Design the toothed wheel that drives the track belt of an underwater crawler, in sea water with sand and paint flakes. The belt is 100 mm wide with round teeth at 14 mm pitch, 6 mm high and 9.2 wide; its pitch line runs at 187.2 mm diameter, 1.4 mm above the land between the teeth. At rest each span pulls with up to 780 N. Along both straight runs, guide strips 102 mm apart keep the belt in line.

From the wheel's mid-plane, the frame leaves 70 mm to either side. Inboard, though, the drive's head stands out of the frame round the shaft: its boss, 64 mm across, comes to 43 mm from the mid-plane, and the screw heads on it to 37 mm. The wheel sits on a stainless hub that reaches 35 mm each way, with a 33.9 mm barrel and, at the inboard end, a flange 78 mm across and 8 thick. The flange has six M6 threads on a 64 mm circle and passes on up to 50 N m. Two wheels a year.

Acetal neither rusts nor swells much in water, and it runs well against rubber. For two wheels I turn the blank and mill the teeth.

The belt's pitch line gives 42 teeth and an outside diameter of 184.4 mm. The gaps are 6.4 mm deep and 10.4 mm wide at the root, and open outward by 10° a side. That is looser than a clean drive would have, but grit can get out.

The wheel is 120 mm wide, so it reaches 10 mm beyond the belt on each side. It has no flanges, since the strips guide the belt. Only the middle 70 mm has to reach the hub, so I recess both faces to 136 mm diameter, 25 mm deep. The inboard recess also takes in the drive's head, with 36 mm round its boss and 2 mm between its screw heads and the hub. The rim still has about 18 mm under the gaps.

The hub's flange sinks into a 79 mm counterbore and its barrel fills a 34 mm bore. Six M6 screws come through 6.6 mm holes from outboard. At 50 N m each takes 50/0.032/6 = 260 N.

CAD program (FreeCAD, mm):

```python
"""Drive wheel."""

import math
import FreeCAD as App
import Part
from FreeCAD import Vector

CLEAR = {2.5: 2.9, 3: 3.4, 4: 4.5, 5: 5.5, 6: 6.6, 8: 9, 10: 11}
BELT_PITCH = 14
WHEEL_TEETH = 42
BELT_LAND = 1.4
PITCH_R = BELT_PITCH * WHEEL_TEETH / (2 * math.pi)
WHEEL_D, WHEEL_W, HUB_W, RECESS_D = 2 * (PITCH_R - BELT_LAND), 120, 70, 136
GAP_R, GAP_DEPTH, GAP_FLARE = 5.2, 6.4, 10  # tooth gaps, cut wide to shed grit
HUB_BARREL_D, HUB_FLANGE_D, HUB_FLANGE_T, HUB_PCD, HUB_SCREWS = 34, 78, 8, 64, 6  # the drive wheel's keyed steel hub


def ring_of(pcd, count, first=0):
    return [(pcd / 2 * math.cos(a), pcd / 2 * math.sin(a)) for a in (math.radians(first + 360 * k / count) for k in range(count))]


def chamfered(outside, inside):
    """The outside and the inside of a turned section, each (diameter, z[, chamfer]) from the low end up, as one loop of points with the chamfers drawn out."""
    section = outside + inside[::-1]
    loop = [Vector(p[0] / 2, 0, p[1]) for p in section]
    drawn = []
    for k, p in enumerate(section):
        if len(p) > 2:
            for step in (-1, 1):
                leg = loop[(k + step) % len(loop)] - loop[k]
                leg.normalize()
                drawn.append(loop[k] + leg * p[2])
        else:
            drawn.append(loop[k])
    return drawn


def turned(outside, inside):
    """Revolves such a section about z."""
    points = chamfered(outside, inside)
    section = Part.Face(Part.makePolygon(points + points[:1]))
    return section.revolve(Vector(0, 0, 0), Vector(0, 0, 1), 360)


def bore(at, along, d, depth):
    """A hole from a point on a face."""
    return Part.makeCylinder(d / 2, depth, at, along)


DOWN = Vector(0, 0, -1)
SIDES = (-1, 1)
HUB_SHOULDER, HUB_HOLES = HUB_FLANGE_T - HUB_W / 2, ring_of(HUB_PCD, HUB_SCREWS, 30)


def wheel_section(hub):
    """hub: the bore between the two recesses."""
    return ([(WHEEL_D, -WHEEL_W / 2), (WHEEL_D, WHEEL_W / 2)], [(RECESS_D, -WHEEL_W / 2, 1.5), (RECESS_D, -HUB_W / 2), *hub, (RECESS_D, HUB_W / 2), (RECESS_D, WHEEL_W / 2, 1.5)])


DRIVE_WHEEL_SECTION = wheel_section([(HUB_FLANGE_D + 1, -HUB_W / 2, 0.5), (HUB_FLANGE_D + 1, HUB_SHOULDER), (HUB_BARREL_D, HUB_SHOULDER, 0.8), (HUB_BARREL_D, HUB_W / 2, 0.5)])
GAP_CENTRE = WHEEL_D / 2 - GAP_DEPTH + GAP_R


def tooth_gaps():
    sin, cos = math.sin(math.radians(GAP_FLARE)), math.cos(math.radians(GAP_FLARE))
    root = [Vector(GAP_CENTRE - GAP_R * sin, s * GAP_R * cos, -WHEEL_W) for s in SIDES]
    rim = [p + Vector(GAP_R * cos, s * GAP_R * sin, 0) for p, s in zip(root, SIDES)]
    arc = Part.Arc(root[0], Vector(GAP_CENTRE - GAP_R, 0, -WHEEL_W), root[1]).toShape()
    flanks = Part.makePolygon([root[1], rim[1], rim[0], root[0]])
    gap = Part.Face(Part.Wire([arc] + flanks.Edges)).extrude(Vector(0, 0, 2 * WHEEL_W))
    return [gap.rotated(Vector(0, 0, 0), Vector(0, 0, 1), 360 * k / WHEEL_TEETH) for k in range(WHEEL_TEETH)]


wheel = turned(*DRIVE_WHEEL_SECTION)
wheel = wheel.cut(tooth_gaps())
wheel = wheel.cut([bore(Vector(x, y, HUB_W / 2), DOWN, CLEAR[6], HUB_W) for x, y in HUB_HOLES])

result = wheel
Part.show(result)
```
